One of two parallel links that keep a gripper upright, this piece swings between a motor slide and the tool plate and must also keep the tool from racking sideways. Its two hinge axes are 138 mm apart; at each it straddles a lug 40 mm wide whose thrust rings measure 40.9 mm over their faces, and is held by a removable 60 mm pin, 5 mm in diameter on the near side and 8 mm from there to the far end. Up to 510 N runs along it either way, and an 8 mm high buffer on an M4 stud under it, 76 mm from the tool's axis, has to touch the parallel link, whose upper face is 6.5 mm above its own pin line, when the two pin lines are 21 mm apart, and to take the 3 J of the tool's free fall with 2 kg in 3.5 mm; 60 are made a year.

The buffer sets the depth: 21 − 6.5 − 8 leaves 6.5 mm below the pin line, so the link is 13 mm deep, with 19 mm eyes at the ends.

Along the link, strength is easy. Two side bars of 6 x 13 mm carry 510 N at about 3 MPa. A fall onto the buffer bends the link far harder. 3 J in 3.5 mm would be 1.7 kN on an even spring, and about 2.4 kN on rubber, which stiffens. At the webs' crossing, 5.4 mm wide and 13 mm deep, that makes 2400 x 62/138 x 69 = 74 N m. The side bars take roughly a third, and the other 50 N m stress the crossing to about 330 MPa. 7075-T6 yields at about 500 MPa, so it holds, but only by a factor of about 1.5. Stiffness against racking decides the form, so the link uses the pins' full 60 mm, and crossed webs of 4.5 mm brace the bars. Two bars alone would rack like an open frame.

At each end a fork 41 mm wide clears the thrust rings by 0.05 mm a side. A small lead-in round the cheeks' noses helps it slide over them. The near cheek is bored 5 mm and the far one 8 mm, with M3 set screws from below to hold the pins.

The webs' crossing gives enough metal for the buffer's blind M4 thread. I mill it from 7075-T6 and anodise it.

The part in CadQuery (millimetres):

```python
"""Truss link. The top link."""

import math
import cadquery as cq

PITCH = {2.5: 0.45, 3: 0.5, 4: 0.7, 5: 0.8, 6: 1, 8: 1.25}  # ISO coarse threads
LEAD = 0.3  # lead-in at a hole's mouth
PLATE_W = 40
LINK_L, LINK_H, EYE_R, NECK_R = 138, 13, 9.5, 5.5
TRUSS_W, TRUSS_BAR, TRUSS_WEB, TRUSS_ANGLE, TRUSS_R = 60, 6, 4.5, 22, 3.5
SIDE_GAP = 0.5
FORK_W = PLATE_W + 2 * SIDE_GAP
CHEEK_LEAD = 0.4  # lead-in round the nose of each cheek of a fork or slot
PIN_D = 5
JOURNAL_D = 8
LIFT_BUFFER_M = 4
LIFT_BUFFER_THREAD = 7.5
LIFT_BUFFER_X = 76
SIDES = (-1, 1)
PIN_ENDS = ((-1, PIN_D), (1, JOURNAL_D))  # the side of an eye, and its bore


def thread(size, deep):
    """The steps of a blind tapped hole: the thread, and its core three pitches deeper."""
    return (size, deep), (round(size - PITCH[size], 1), deep + 3 * PITCH[size])


def cheek_lead(x, side, nose):
    """The chamfer on one cheek of a fork, round the half of the eye that looks toward nose."""
    y = side * FORK_W / 2
    return (
        cq.Workplane("YZ", origin=(x, 0, 0))
        .polyline([
            (y, nose * (EYE_R - CHEEK_LEAD)),
            (y, nose * (EYE_R + CHEEK_LEAD)),
            (y + side * 2 * CHEEK_LEAD, nose * (EYE_R + CHEEK_LEAD)),
        ])
        .close()
        .revolve(180, (0, 0, 0), (1, 0, 0))
    )


def pin_bore(x, side, d):
    """A bore from the middle of the link out to one side, with a 45 degree lead-in."""
    end = TRUSS_W / 2
    return (
        cq.Workplane("XY", origin=(x, 0, 0))
        .polyline([
            (0, 0),
            (d / 2, 0),
            (d / 2, side * (end - LEAD)),
            (d / 2 + LEAD, side * end),
            (0, side * end),
        ])
        .close()
        .revolve(360, (0, 0, 0), (0, 1, 0))
    )


def link_outline():
    """A link from the side, from the eye at the origin to the eye at LINK_L."""
    h = LINK_H / 2
    neck = math.sqrt((EYE_R + NECK_R) ** 2 - (h + NECK_R) ** 2)  # where the neck fillet meets the bar
    ratio = EYE_R / (EYE_R + NECK_R)
    x, z = neck * ratio, (h + NECK_R) * ratio  # where it meets the eye
    return (
        cq.Workplane("XZ")
        .moveTo(neck, h)
        .lineTo(LINK_L - neck, h)
        .tangentArcPoint((LINK_L - x, z), relative=False)
        .threePointArc((LINK_L + EYE_R, 0), (LINK_L - x, -z))
        .tangentArcPoint((LINK_L - neck, -h), relative=False)
        .lineTo(neck, -h)
        .tangentArcPoint((x, -z), relative=False)
        .threePointArc((-EYE_R, 0), (x, z))
        .tangentArcPoint((neck, h), relative=False)
        .close()
    )


def truss_openings():
    """The two forks and the two triangles that leave the crossed webs and the side bars."""
    slope, mid, inner = math.tan(math.radians(TRUSS_ANGLE)), LINK_L / 2, TRUSS_W / 2 - TRUSS_BAR
    rise = TRUSS_WEB / 2 / math.cos(math.radians(TRUSS_ANGLE))
    root, reach = (FORK_W / 2 + rise) / slope, (inner - rise) / slope
    outlines = []
    for s in SIDES:
        mouth = mid + s * (mid + 2 * EYE_R)
        outlines.append([
            (mid + s * rise / slope, 0),
            (mid + s * root, -s * FORK_W / 2),
            (mouth, -s * FORK_W / 2),
            (mouth, s * FORK_W / 2),
            (mid + s * root, s * FORK_W / 2),
        ])
        outlines.append([(mid, s * rise), (mid + s * reach, s * inner), (mid - s * reach, s * inner)])
    return [
        cq.Workplane("XY").polyline(points).close().extrude(EYE_R, both=True).edges("|Z").fillet(TRUSS_R)
        for points in outlines
    ]


def truss_link():
    link = link_outline().extrude(TRUSS_W / 2, both=True)
    for opening in truss_openings():
        link = link.cut(opening)
    for x, nose in ((0, -1), (LINK_L, 1)):
        for s in SIDES:
            link = link.cut(cheek_lead(x, s, nose))
        for s, d in PIN_ENDS:
            link = link.cut(pin_bore(x, s, d))
    set_screws = (
        cq.Workplane("XY", origin=(0, 0, -EYE_R))
        .pushPoints([(x, s * (TRUSS_W + FORK_W) / 4) for x in (0, LINK_L) for s in SIDES])
        .circle(3 / 2)
        .extrude(EYE_R)
    )
    return link.cut(set_screws)


link = truss_link()
for d, deep in thread(LIFT_BUFFER_M, LIFT_BUFFER_THREAD):
    link = link.cut(cq.Workplane("XY", origin=(LIFT_BUFFER_X, 0, -LINK_H / 2)).circle(d / 2).extrude(deep))

result = link
```
